At the mouth of a shielded module port, the wide walls must make electrical contact with the panel outside and with the module inside. One part does both for one wall.

- The wall is 0.25 mm thick; measure from its front edge and centre line.
- The panel's opening lies 0.425 mm off the wall's outer face, ±0.05 mm. The panel is up to 2.6 mm thick, centred 4.5 mm back.
- The module slides in and out along the inner face, with a gap of up to 0.3 mm, and must not drag the part off.
- Contacts stand no more than 5 mm apart, over about 17 mm of width.
- The wall offers four holes, 1.2 mm wide, from 9.4 to 10.1 mm back, centred 4.43 and 7.38 mm either side.
- Range -40 to 85 °C, indoors. Low cost matters more than long travel.
- Quantity: 400,000 a year.

A strip folded round the wall's edge reaches both sides with one piece. It is phosphor bronze, 0.05 mm thick, stamped in a progressive die and nickel plated. Beryllium copper would allow more travel, but at a higher price.

Slits of 0.25 mm divide it into six fingers at 2.95 mm pitch, inside and out. The outer bows stand 0.76 mm off the wall, so the panel squeezes them by about 0.33 mm. The inner bows stand 0.52 mm in, which leaves at least 0.22 mm of squeeze at the widest module gap. Both bows slope gently at each end, so the panel and the module ride over them.

The four outermost inner fingers end in hooks 1 mm wide. These go through the holes and fold flat on the outside, which holds the spring against the module's drag. The middle two have no holes to use and end free. The outer fingers also end free, so they can slide as they flatten.

CAD program (FreeCAD, mm):

```python
"""Wide EMI spring."""

import math

import FreeCAD as App
import Part
from FreeCAD import Vector

T = 0.25
FOIL, FOIL_R, BOW_R = 0.05, 0.1, 3
WIDE = (6, 2.95, (0, 1, 4, 5))
SLIT_W, SLIT_FRONT = 0.25, -1
LAND, BOW_END, BOW_H, LIP_END, LIP_H = -1.7, -7.2, 0.85, -7.7, 0.1
INNER_BOW_H = 0.5
HOOK_W, HOOK_X, HOOK_END, HOOK_NECK = 1, -9.4, -8.4, -8.3


def folded(path, t):
    """Section of a strip along its middle line; an inner corner is (u, v, inside radius)."""
    points = [Vector(p[0], 0, p[1]) for p in path]
    normals = [Vector(a.z - b.z, 0, b.x - a.x).normalize() for a, b in zip(points, points[1:])]

    def bends(offset):
        """Start, middle and end of each bend, on a line beside the middle line."""
        arcs = []
        for point, corner, before, after in zip(points[1:-1], path[1:-1], normals, normals[1:]):
            middle = (before + after).normalize()
            radius = math.copysign(corner[2] + t / 2, after.cross(before).y)
            centre = point + middle * (radius / middle.dot(before))
            arcs.append([centre - n * (radius - offset) for n in (before, middle, after)])
        return arcs

    first, last = normals[0] * (t / 2), normals[-1] * (t / 2)
    outline = [[points[0] + first]] + bends(t / 2) + [[points[-1] + last], [points[-1] - last]]
    outline += [arc[::-1] for arc in reversed(bends(-t / 2))] + [[points[0] - first]]
    edges = []
    for stop, following in zip(outline, outline[1:] + outline[:1]):
        if len(stop) == 3:
            edges.append(Part.Arc(*stop).toShape())
        edges.append(Part.LineSegment(stop[-1], following[0]).toShape())
    return Part.Face(Part.Wire(edges))


def centred(count, pitch):
    return [(i - (count - 1) / 2) * pitch for i in range(count)]


def spring_path():
    """From the outer lip, round the wall's edge, to the hook."""
    skin, nose = (T + FOIL) / 2, FOIL_R + FOIL / 2
    hook = HOOK_X - nose
    outside = [(LIP_END, skin + LIP_H), (BOW_END, skin, 0.5), ((BOW_END + LAND) / 2, skin + BOW_H, BOW_R), (LAND, skin, 1), (nose, skin, FOIL_R)]
    inside = [(nose, -skin, FOIL_R), (LAND, -skin, 1), ((HOOK_END + LAND) / 2, -skin - INNER_BOW_H, BOW_R), (HOOK_END, -skin, 1)]
    end = [(hook, -skin, FOIL_R), (hook, skin, FOIL_R), (HOOK_END, skin)]
    return outside + inside + end


def emi_spring(count, pitch, hooks):
    """As stamped the hooks lie straight, so that the spring slides on; they are then pushed out through the wall and folded flat."""
    width = count * pitch - SLIT_W
    section = folded(spring_path(), FOIL)
    spring = section.translated(Vector(0, -width / 2, 0)).extrude(Vector(0, width, 0))

    # the inner fingers end here, but for their hooks
    ends = Part.makeBox(pitch, count * pitch, 4, Vector(HOOK_NECK - pitch, -count * pitch / 2, -2))
    kept = [
        Part.makeBox(pitch, HOOK_W, 4, Vector(HOOK_NECK - pitch, centred(count, pitch)[i] - HOOK_W / 2, -2))
        for i in hooks
    ]

    # slits between the fingers
    r = SLIT_W / 2
    a, b = Vector(SLIT_FRONT - r, -r, -2), Vector(SLIT_FRONT - r, r, -2)
    tip = Part.Arc(a, Vector(SLIT_FRONT, 0, -2), b).toShape()
    sides = Part.makePolygon([b, Vector(HOOK_X, r, -2), Vector(HOOK_X, -r, -2), a])
    slit = Part.Face(Part.Wire([tip] + sides.Edges)).extrude(Vector(0, 0, 4))
    slits = [slit.translated(Vector(0, y, 0)) for y in centred(count - 1, pitch)]
    return spring.cut(ends.cut(kept)).cut(slits)


result = emi_spring(*WIDE)
Part.show(result)
```
